- Holds cable conduits clear of a robot's arm and turret. Three places on each robot use the same part: 600 a year.
- Datum: a flat pad. The smallest is 40 x 64 mm, its long side parallel to the conduits.
- Two conduits of up to 48 mm pass over the pad, within 5 mm of a line 18 mm from one long edge. Their centres are 96 and 196 mm above its face. One place uses only the outer position.
- Each sits in a bought split clamp: 86 mm wide, 30 mm long, two M6 screws 66 mm apart, with the conduit's centre 33 mm above the clamp's seat.
- Allow 100 N on each conduit in any direction, from its weight as the arm swings.
- Dusty hall, constant shaking.

One L of sheet does the job: a foot on the pad, and a leg that carries both clamps in a row. Its seat stands 30 mm to the side of the foot's screws. With the clamp's 33 mm of height, the conduits come back to within 3 mm of the line over those screws, and twist the foot little.

It is laser-cut from 8 mm S235 and bent once. The thickness comes from the threads: M6 is tapped straight into the leg with 8 mm of engagement, so no nuts can shake loose. The screws themselves still could, so these and the foot's are set with thread lock.

The foot is 58 mm wide for two M8 screws 36 mm apart. Above it the leg narrows to 34 mm, a little more than a clamp's length. In the leg, bending is worst where the narrow part starts, 40 mm up: 100 x (156 + 56) / (34 x 8² / 6) = 58 MPa, about a quarter of the yield point.

CAD program (CadQuery, mm):

```python
"""Long bracket."""

import cadquery as cq

CLEARANCE = {3: 3.4, 4: 4.5, 5: 5.5, 6: 6.6, 8: 9, 10: 11, 12: 13.5, 16: 17.5, 20: 24}
CLAMP_BODY = (86, 30, 66)
CLAMP_SCREWS = 66
LONG_BRACKET = (96, 196)
BRACKET_SHEET, BRACKET_BEND, BRACKET_LEG = 8, 12, 30
BRACKET_SCREWS = 36

BRACKET_WIDTH, BRACKET_TOE = (58, 34), -14  # at its foot and at its tip
BRACKET_NECK = (22, 40)
LEG_FACE = cq.Plane(origin=(BRACKET_LEG, 0, 0), xDir=(0, 0, 1), normal=(-1, 0, 0))


def bracket_length(clamps):
    return clamps[1] + CLAMP_BODY[0] / 2 + 2


clamps = LONG_BRACKET

t, wide, slim, length = BRACKET_SHEET, BRACKET_WIDTH[0] / 2, BRACKET_WIDTH[1] / 2, bracket_length(clamps)
bend_x, bend_z = BRACKET_LEG - BRACKET_BEND, t + BRACKET_BEND  # centre of the bend
section = (
    cq.Workplane("XZ")
    .moveTo(BRACKET_TOE, 0)
    .lineTo(bend_x, 0)
    .tangentArcPoint((BRACKET_LEG + t, bend_z), relative=False)
    .lineTo(BRACKET_LEG + t, length)
    .lineTo(BRACKET_LEG, length)
    .lineTo(BRACKET_LEG, bend_z)
    .tangentArcPoint((bend_x, t), relative=False)
    .lineTo(BRACKET_TOE, t)
    .close()
)
edge = [(wide, 0), (wide, BRACKET_NECK[0]), (slim, BRACKET_NECK[1]), (slim, length)]
front = (
    cq.Workplane("YZ")
    .polyline([*edge, *[(-y, z) for y, z in reversed(edge)]])
    .close()
    .extrude(50, both=True)
)
bracket = section.extrude(wide, both=True).intersect(front)

# foot
foot = cq.Workplane("XY", origin=(0, 0, t)).pushPoints([(0, -BRACKET_SCREWS / 2), (0, BRACKET_SCREWS / 2)])
bracket = bracket.cut(foot.circle(CLEARANCE[8] / 2).extrude(-t))

# clamps
threads = cq.Workplane(LEG_FACE).pushPoints([(z + s * CLAMP_SCREWS / 2, 0) for z in clamps for s in (-1, 1)])
bracket = bracket.cut(threads.circle(6 / 2).extrude(-(BRACKET_SHEET + 2)))

result = bracket
```
